- Upper shell of a wheeled drive unit; it keeps knocks and dust off battery bays and electronics.
- Datum: wheel axis x = 0, centre plane y = 0, floor z = 0; x points to the nose.
- Lower shell, the tray: outline to x = 146.5 and y = ±93, nose corners cut by 28. Its edge lies at z = 43 in the nose's middle, 52 at the corners, and climbs between x = 112 and 84 to 81.5. It has a light in each nose corner at z = 44; above each, at z = 60, the upper shell needs a 2.5 hole.
- Fixing plate: top at z = 102, points at (62, ±80) and (106, −80), reached from below.
- A structural boss, 85 wide, rises through the top from x = −99.5 to 49.5; behind it a tower, 71 wide, runs back to x = −139 under a hood 84 wide. The frame below the boss, 91 wide, bears the top at z = 128.5 from x = −102 to 53. The hood's edges hold the top's rear end down at z = 131, and its rear wall starts at x = −141.
- Batteries slide in from the rear on both flanks, to x = 42.5, tops at z = 126. Their inner faces lie at y = ±47.6; their outer panels close the flanks up to z = 122, and their caps, behind x = −124.4, reach z = 131.
- Battery sockets, 9.8 wide and 13.8 high, from x = 43.6 to 57, centred at y = ±56, z = 81.5: hold their upper halves. Two flanges on each, 14 wide and 18 high, leave a groove of 1.7 at x = 45.6 for the wall that holds it.
- The cart's base lies at z = 160.
- 1,000 a year.

A thin shell with many locating features, at 1,000 a year, suits injection moulding. PC-ABS takes the knocks. The wall is 2.5 mm, with the deck at z = 131, well below the cart's base.

Everything is arranged to leave the mould vertically. The walls lean 0.6°, and the edges at the front of the battery bays lean 3°, because cavity and core shut on each other there. Inside, the walls meet the deck with a radius of 1.25 mm.

Three bosses run down from the deck to the fixing plate and take 3.5 mm tapping screws from below, so no screw shows on top. Their holes run on past the screws to the deck's underside at z = 128.5. Ended at z = 116, they would leave the bosses solid from there up: 7 mm thick under a 2.5 mm wall, with sink marks on top and slow cooling. The ring round each hole is 2.3 mm thick at its root, a little less than the deck, so a faint mark may still show there. Ribs under the deck guide the batteries with 0.2 mm of play. A bulkhead ahead of each bay has a notch that closes over the socket. The opening clears the structural boss by 0.4 mm.

A 2.5 mm hole in each nose corner lies across the mould's pull, so it is drilled afterwards.

The part in CadQuery (millimetres):

```python
"""Support cover."""

from math import radians, tan
import cadquery as cq

BODY_L = 293
BODY_W = 186
NOSE_CUT = 28
NOSE, SIDE = BODY_L / 2, BODY_W / 2
DECK = 131
WALL = 2.5
DRAFT = 0.6
SHUT_OFF = 3  # the lean of an edge along which cavity and core meet
INSIDE_R = WALL / 2  # where a moulding's walls meet inside
PACK_Z = 81.5
PACK_CAP = -124.4
PANEL_H = 81
PACK_H = 89
LID_Y = 47.6
PACK_Y = 49.5
SKID_Y = (48.6, 84)
SEAM, SEAM_NOSE, SEAM_LIGHT, SEAM_KNEE = 0.2, 43, 52, (84, 112)
COVER_REAR, COVER_FOOT = PACK_CAP - 0.4, SEAM_NOSE - 1
BAY_FRONT = 44.5
BULKHEAD_X = 45.6
SOCKET_Y = 56
BULKHEAD_R = 0.8
BAY_TOP = PACK_Z + PANEL_H / 2 + 0.3
PINHOLE_Z = 60
PINHOLE_D = 2.5
HOOD_REAR = -143.5
CENTRE_W = 2 * LID_Y - 0.6
GATE_GAP = 0.8  # between the hood and the cover's tongue, which bears the gate
COVER_BOSSES = ((62, 80), (62, -80), (106, -80))
SHOULDER_Z, ROOF_Z = DECK - WALL, 100
BOSS_REAR, BOSS_FRONT, BOSS_W = -99.5, 49.5, 85
PLATE_T = 2


def lean(height, angle=DRAFT):
    return height * tan(radians(angle))


def drafted(x0, x1, y0, y1, z0, z1, angle=DRAFT):
    """A rectangle drawn from z0 to z1, narrowing by the angle."""
    length, width, inset = x1 - x0, y1 - y0, lean(abs(z1 - z0), angle)
    return (
        cq.Workplane("XY", origin=((x0 + x1) / 2, (y0 + y1) / 2, z0))
        .rect(length, width)
        .workplane(offset=z1 - z0)
        .rect(length - 2 * inset, width - 2 * inset)
        .loft(ruled=True)
    )


def pegs(points, d, z0, z1):
    """Round bosses or holes, d across at z0, narrowing toward z1."""
    height = abs(z1 - z0)
    way = 1 if z1 > z0 else -1
    cone = cq.Solid.makeCone(d / 2, d / 2 - lean(height), height, cq.Vector(0, 0, z0), cq.Vector(0, 0, way))
    return cq.Workplane("XY").pushPoints(points).eachpoint(lambda loc: cone.moved(loc))


def body_plan(rear, inset=0.0):
    """The body's outline, moved inward by inset."""
    x, y = NOSE - inset, SIDE - inset
    corner = NOSE_CUT - inset + inset * tan(radians(22.5))
    points = [
        (rear + inset, -y),
        (x - corner, -y),
        (x, corner - y),
        (x, y - corner),
        (x - corner, y),
        (rear + inset, y),
        (rear + inset, -y),
    ]
    return cq.Sketch().polygon(points).vertices("not <X").fillet(8 - inset).reset()


def cover_body(wall, rear):
    height = DECK - wall - COVER_FOOT
    foot = body_plan(rear, wall)
    top = body_plan(rear, wall + lean(height)).moved(cq.Location(cq.Vector(0, 0, height)))
    return cq.Workplane("XY", origin=(0, 0, COVER_FOOT)).placeSketch(foot, top).loft(ruled=True)


def below_seam(rise, bay):
    """All that lies under the seam between tray and cover. bay: the height of the edge along the batteries."""
    front, end = BAY_FRONT - lean(bay - PACK_Z, SHUT_OFF), COVER_REAR + lean(SHOULDER_Z - COVER_FOOT)
    side = [
        (-300, -50),
        (300, -50),
        (300, SEAM_LIGHT + rise),
        (SEAM_KNEE[1], SEAM_LIGHT + rise),
        (SEAM_KNEE[0], PACK_Z + rise),
        (BAY_FRONT, PACK_Z + rise),
        (front, bay),
        (end + lean(SHOULDER_Z - bay, SHUT_OFF), bay),
        (end, SHOULDER_Z),
        (-300, SHOULDER_Z),
    ]
    dip = [(-54, SEAM_NOSE + rise), (54, SEAM_NOSE + rise), (62, SEAM_LIGHT + 3 + rise), (-62, SEAM_LIGHT + 3 + rise)]
    nose = cq.Workplane("YZ", origin=(NOSE - 20, 0, 0)).polyline(dip).close().extrude(330 - NOSE)
    return cq.Workplane("XZ").polyline(side).close().extrude(300, both=True).cut(nose)


def cover_room():
    """The room inside, less the walls ahead of the batteries, which blend into the deck and the sides."""
    room = cover_body(WALL, -200).faces(">Z").edges().fillet(INSIDE_R)
    for y0, y1 in ((-SIDE - 2, -LID_Y), (LID_Y, SIDE + 2)):
        room = room.cut(drafted(BULKHEAD_X - 1.1, BULKHEAD_X + 1.1, y0, y1, SHOULDER_Z + 0.5, COVER_FOOT, 0.55))
    return (
        room.edges()
        .filter(
            lambda edge: 0.1 < abs(edge.Center().x - BULKHEAD_X) < 1.2
            and abs(edge.Center().y) > SOCKET_Y
            and edge.Center().z > COVER_FOOT + 1
        )
        .fillet(BULKHEAD_R)
    )


cover = cover_body(0, COVER_REAR).faces(">Z").edges("not <X").fillet(2)
cover = cover.cut(cover_room()).cut(below_seam(SEAM, BAY_TOP))

# The bulkheads of tray and cover grip the batteries' sockets between them.
for y in (-SOCKET_Y, SOCKET_Y):
    cover = cover.cut(drafted(BULKHEAD_X - 3, BULKHEAD_X + 3, y - 5.1, y + 5.1, PACK_Z, PACK_Z + 7))

tongue_rear, tongue_front = HOOD_REAR + WALL + GATE_GAP, PACK_CAP + 3
cover = cover.union(
    cq.Workplane("XY", origin=((tongue_rear + tongue_front) / 2, 0, SHOULDER_Z))
    .rect(tongue_front - tongue_rear, CENTRE_W)
    .extrude(WALL)
)

# Ribs that guide the batteries from above.
for y in SKID_Y:
    tip = PACK_Z + PACK_H / 2 + 0.2 - lean(max(y - PACK_Y, 0))
    for middle in (-y, y):
        cover = cover.union(drafted(PACK_CAP + 2, BULKHEAD_X, middle - 0.8, middle + 0.8, SHOULDER_Z + 0.5, tip))

cover = cover.union(pegs(COVER_BOSSES, 7, SHOULDER_Z + 0.5, ROOF_Z + PLATE_T))
cover = cover.cut(pegs(COVER_BOSSES, 2.95, ROOF_Z, SHOULDER_Z))  # up to the deck, which solid roots would sink

opening = (
    cq.Workplane("XY", origin=((BOSS_REAR + BOSS_FRONT) / 2, 0, SHOULDER_Z))
    .rect(BOSS_FRONT - BOSS_REAR + 0.8, BOSS_W + 0.8)
    .extrude(WALL)
    .edges("|Z")
    .fillet(4)
)
channel = cq.Workplane("XY", origin=((BOSS_REAR - 200) / 2, 0, SHOULDER_Z)).rect(BOSS_REAR + 200, 72).extrude(WALL)
cover = cover.cut(opening.union(channel))

for side in (-1, 1):
    pinhole = (
        cq.Workplane("YZ", origin=(-WALL - 1, 0, PINHOLE_Z - PACK_Z))
        .circle(PINHOLE_D / 2)
        .extrude(WALL + 2)
        .rotate((0, 0, 0), (0, 1, 0), DRAFT)
        .rotate((0, 0, 0), (0, 0, 1), side * 45)
        .translate((NOSE - NOSE_CUT / 2, side * (SIDE - NOSE_CUT / 2), PACK_Z))
    )
    cover = cover.cut(pinhole)

result = cover
```
